One side of a welded wheel box, 194 mm long and 166 mm high under its top plate, has to hold both the wheel's fixed 25 mm axle and the 48 mm nose of a gear reducer, whose pinion meshes with a gear on the wheel. From the middle of the lower edge, seen from outside with the reducer to the right, the axle lies 65 mm up, and the nose, 9 mm long and entering from outside, lies 60.1 mm right and 87 mm up; a gear case inside is held by three 4.2 mm tapping screws on a 57 mm radius about the axle, at 75°, 180° and 285° anticlockwise from the right, and is greased by an M6 nipple 36 mm right of the axle and 25 mm below it. The axle brings up to 6 kN and the gear teeth up to 4 kN, in a dusty shop, for 60 boxes a year.

The gears run well only if axle and nose stay 64 mm apart, so both belong in one plate, bored in one set-up after welding. Boring before welding would let the heat shift them.

I laser-cut the plate from S235, 194 x 166 x 10 mm. Ten millimetres takes the whole 9 mm nose, and the axle presses with 6,000/(25 x 9) = 27 MPa beside its bore's chamfer. Between the two bores 64 - 12.5 - 24 = 27.5 mm of plate remains.

The plate also closes the gear case: three 4.5 mm holes pass its screws, and an M6 thread takes the nipple. A 1 mm chamfer on the outer face leads the nose in; the axle's bore has the same chamfer.

The model, in FreeCAD:

```python
"""Drive cheek. It is bored for axle and reducer in one set-up, and is the gear case's lid"""

import math
import FreeCAD as App
import Part
from FreeCAD import Vector

RAIL_H = 70
TAPPING_HOLE = 4.5
WHEEL_D = 160
AXLE_Z = RAIL_H + WHEEL_D / 2
BOX_L = 194
BOX_T = 10
BOX_BOTTOM = 85
BOX_TOP = 266
TOP_T = 15
BOX_UNDER = BOX_TOP - TOP_T
BOX_H = BOX_UNDER - BOX_BOTTOM
AXLE_D = 25
LEAD_IN = 1
MODULE = 2
PINION_TEETH = 20
GEAR_TEETH = 44
REDUCER_H = 80
FEET_SEAT = 2
SHIM_T = 1
REDUCER_Z = BOX_UNDER + FEET_SEAT - SHIM_T - REDUCER_H
CENTRES = MODULE * (PINION_TEETH + GEAR_TEETH) / 2
MESH_TILT = math.degrees(math.asin((REDUCER_Z - AXLE_Z) / CENTRES))
REDUCER_Y = CENTRES * math.cos(math.radians(MESH_TILT))
NOSE_D = 48
GUARD_SCREW_R = 57
GUARD_SCREW_TURNS = (75, 180, 285)
NIPPLE_AT = (36, -25)


def circle_of(pcd, count, start):
    return [(pcd / 2 * math.cos(math.radians(start + 360 * k / count)), pcd / 2 * math.sin(math.radians(start + 360 * k / count))) for k in range(count)]


AXLE_HOLE, NOSE_HOLE = (0, AXLE_Z - BOX_BOTTOM), (REDUCER_Y, REDUCER_Z - BOX_BOTTOM)
GUARD_SCREWS = [circle_of(2 * GUARD_SCREW_R, 1, turn)[0] for turn in GUARD_SCREW_TURNS]
*GUARD_HOLES, NIPPLE_HOLE = [(y, AXLE_HOLE[1] + z) for y, z in (*GUARD_SCREWS, NIPPLE_AT)]


def bore(at, d):
    hole = Part.makeCylinder(d / 2, BOX_T - LEAD_IN, Vector(*at, 0))
    lead_in = Part.makeCone(d / 2, d / 2 + LEAD_IN, LEAD_IN, Vector(*at, BOX_T - LEAD_IN))
    return hole.fuse(lead_in)


def bored_cheek():
    cheek = Part.makeBox(BOX_L, BOX_H, BOX_T, Vector(-BOX_L / 2, 0, 0))
    return cheek.cut(bore(AXLE_HOLE, AXLE_D))


cheek = bored_cheek()
cheek = cheek.cut(bore(NOSE_HOLE, NOSE_D))
for at in GUARD_HOLES:
    cheek = cheek.cut(Part.makeCylinder(TAPPING_HOLE / 2, BOX_T, Vector(*at, 0)))
cheek = cheek.cut(Part.makeCylinder(3, BOX_T, Vector(*NIPPLE_HOLE, 0)))  # M6

result = cheek.removeSplitter()
Part.show(result)
```
